Two finned heat sinks and a fan with a 56 mm opening cool the drives in the end wall of a rail vehicle, and this panel shields them from knocks while letting air through. It is held on four standoffs with M4 threads, 228 mm to either side of the wall's middle at heights 546 and 722 above the rails; the fins end 7 mm behind it, and panel and screw heads together may stand out 6 mm from the standoffs. Below it a moving cover rises to height 517, above it there is room to 800, passing vehicles allow 275 mm to either side, and 1,200 panels are needed a year for dry, dusty halls.

Everything behind the panel is flat and there is only 6 mm in front, so a flat sheet does it: 1.9 mm 5052-H32, laser-cut and powder coated. With M4 button heads it stands 4.1 mm out from the standoffs.

It measures 500 × 223 mm. The lower edge, at 519, stays 2 mm above the moving cover at its highest.

For the air I cut four rows of eleven openings: 43 holes of 19 × 21 mm and one longer slot. Together they open about 18,000 mm², seven times the fan's 2,460, so the panel hardly throttles it, even with some dust on the edges. The bars between the holes are mostly 22 to 23 mm wide, but they don't make the sheet stiff: over the 456 mm between its screws, a push of about 25 N in the middle bends it back on to the fins, 7 mm behind. They then support it, and at about 35 MPa it springs back unharmed. Rounded corners, in the holes as well as the outline, help the powder to cover the edges.

The model, in build123d:

```python
"""Vent panel."""

from build123d import *

GAUGE_14 = 1.9
CLEAR = {3: 3.4, 4: 4.5, 5: 5.5, 6: 6.6, 8: 9, 12: 13.5}
COVER_RADIUS = 32
VENT_HALF = 250
VENT_BOTTOM = 519
VENT_TOP = 742
VENT_PITCH, VENT_HOLE, VENT_ROW = (42, 43), (19, 21), 560
VENT_POSTS = [(x, z) for x in (-228, 228) for z in (546, 722)]
UP, DOWN = (0, 0, 1), (0, 0, -1)
CUT = Mode.SUBTRACT
ON_BASE = (Align.CENTER, Align.CENTER, Align.MIN)


def level(points, z):
    return [(x, y, z) for x, y in points]


def patch(x0, x1, y0, y1, radius=0, mode=Mode.ADD):
    with Locations(((x0 + x1) / 2, (y0 + y1) / 2)):
        if radius:
            RectangleRounded(abs(x1 - x0), abs(y1 - y0), radius, mode=mode)
        else:
            Rectangle(abs(x1 - x0), abs(y1 - y0), mode=mode)


def bosses(points, d, length, way=UP, mode=Mode.ADD):
    with Locations(*[Plane(origin=p, z_dir=way).location for p in points]):
        Cylinder(d / 2, length, align=ON_BASE, mode=mode)


def drilled(points, d, depth, way=DOWN):
    bosses(points, d, depth, way, CUT)


with BuildPart() as panel:
    with BuildSketch():
        patch(-VENT_HALF, VENT_HALF, VENT_BOTTOM, VENT_TOP, COVER_RADIUS - 4)
        with Locations((0, VENT_ROW + 1.5 * VENT_PITCH[1])), GridLocations(*VENT_PITCH, 11, 4):
            RectangleRounded(*VENT_HOLE, 2, mode=CUT)
        with Locations((-VENT_PITCH[0], VENT_ROW - 11)):
            RectangleRounded(VENT_HOLE[0] + 3, 48, 2, mode=CUT)
    extrude(amount=GAUGE_14)
    drilled(level(VENT_POSTS, GAUGE_14), CLEAR[4], GAUGE_14)

result = panel.part
```
